- A drive shaft passes through a tiller's side plate and carries a chain wheel outside it. This piece holds the shaft's outer bearing.
- Datum: the side plate's outer face, measured outward.
- Ball bearing 35 x 80 x 21, lying against the plate, whose hole is 54 mm. The outer ring must be free to slide in.
- On a 104 mm circle round the shaft, four M10 bolts come through the plate and stand 15 mm out; between them, four 10 mm dowels stand 10 mm out.
- The chain wheel's hub is 60 mm across from 24 mm out. The chain is a 16B-1 whose middle runs 44 mm out: its nearest link plates are 28 mm out, and the ends of its pins, which are about 36 mm long, 26 mm out.
- The chain case's wall is 85 mm from the shaft's axis.
- Radial load: about 10 kN.
- It runs in the chain's fluid grease; 400 a year.

The chain leaves only 26 mm, so the piece is a thick ring and no more: 24 mm of S235, turned. 21 mm of that is the bearing's 80 mm seat, and 3 mm is a lip that stops the outer ring coming out. The side plate closes the other end, so there is no cover or circlip. The chain's link plates pass with 4 mm to spare, and the ends of its pins with 2 mm. A 5 mm lip would make the ring 26 mm: the link plates would still pass, but the pins would have nothing and would rub on the ring. The chain's joining link goes in with its clip outward, because on the clip's side its pins reach about 5 mm beyond those of the other links, and would strike the ring here.

The lip's bore is 68 mm, which clears the turning 60 mm hub by 4 mm all round.

At 128 mm outside diameter, 7 mm of metal is left both inside and outside the holes on the 104 mm circle. Four are tapped, so the bolts need no nuts beside the chain. The other four are reamed: the dowels place the bearing and take its load. 10 kN over four dowels, each 10 mm across and 10 mm deep in the ring, is 25 MPa.

The model, in FreeCAD:

```python
"""Cross housing."""

import math
import FreeCAD as App
import Part
from FreeCAD import Vector


def polar(centre, r, degrees):
    return (centre[0] + r * math.cos(math.radians(degrees)), centre[1] + r * math.sin(math.radians(degrees)))


def ring(centre, d, count, start=45):
    return [polar(centre, d / 2, start + 360 * k / count) for k in range(count)]


FLANGE_D = 128
FLANGE_PCD = 104
BEARINGS = {6205: (25, 52, 15, 33.6), 6206: (30, 62, 16, 41), 6208: (40, 80, 18, 52), 6210: (50, 90, 20, 62.5), 6305: (25, 62, 17, 36.6), 6307: (35, 80, 21, 49.5)}


def spin(profile):
    """Revolves a profile of (radius, z) about the Z axis."""
    points = [Vector(r, 0, z) for r, z in profile]
    face = Part.Face(Part.makePolygon(points + points[:1]))
    return face.revolve(Vector(0, 0, 0), Vector(0, 0, 1), 360)


def holes(points, d, z0, z1):
    return [Part.makeCylinder(d / 2, z1 - z0, Vector(x, y, z0)) for x, y in points]


def stepped(z, *steps, bore=0, lead=1):
    """The profile of a turned piece from z: (diameter, end) one after another, chamfered at both ends."""
    points = []
    for d, end in steps:
        points += [(d / 2, z), (d / 2, end)]
        z = end
    (r0, z0), (r1, z1) = points[0], points[-1]
    return [(bore / 2, z0), (r0 - lead, z0), (r0, z0 + lead), *points[1:-1], (r1, z1 - lead), (r1 - lead, z1), (bore / 2, z1)]


def bored(z, *steps, lead=0.6):
    """The profile of a through bore from z, with a lead-in at both mouths."""
    points = []
    for d, end in steps:
        points += [(d / 2, z), (d / 2, end)]
        z = end
    (r0, z0), (r1, z1) = points[0], points[-1]
    return [(0, z0), (r0 + lead, z0), (r0, z0 + lead), *points[1:-1], (r1, z1 - lead), (r1 + lead, z1), (0, z1)]


DOWEL_RING = ring((0, 0), FLANGE_PCD, 4, 0)
CROSS_HOUSING_T = 24  # the ends of the chain's pins run 26 out

part = spin(stepped(0, (FLANGE_D, CROSS_HOUSING_T)))
part = part.cut(spin(bored(0, (80, BEARINGS[6307][2]), (68, CROSS_HOUSING_T))))
part = part.cut(holes(ring((0, 0), FLANGE_PCD, 4) + DOWEL_RING, 10, 0, CROSS_HOUSING_T))

result = part
Part.show(result)
```
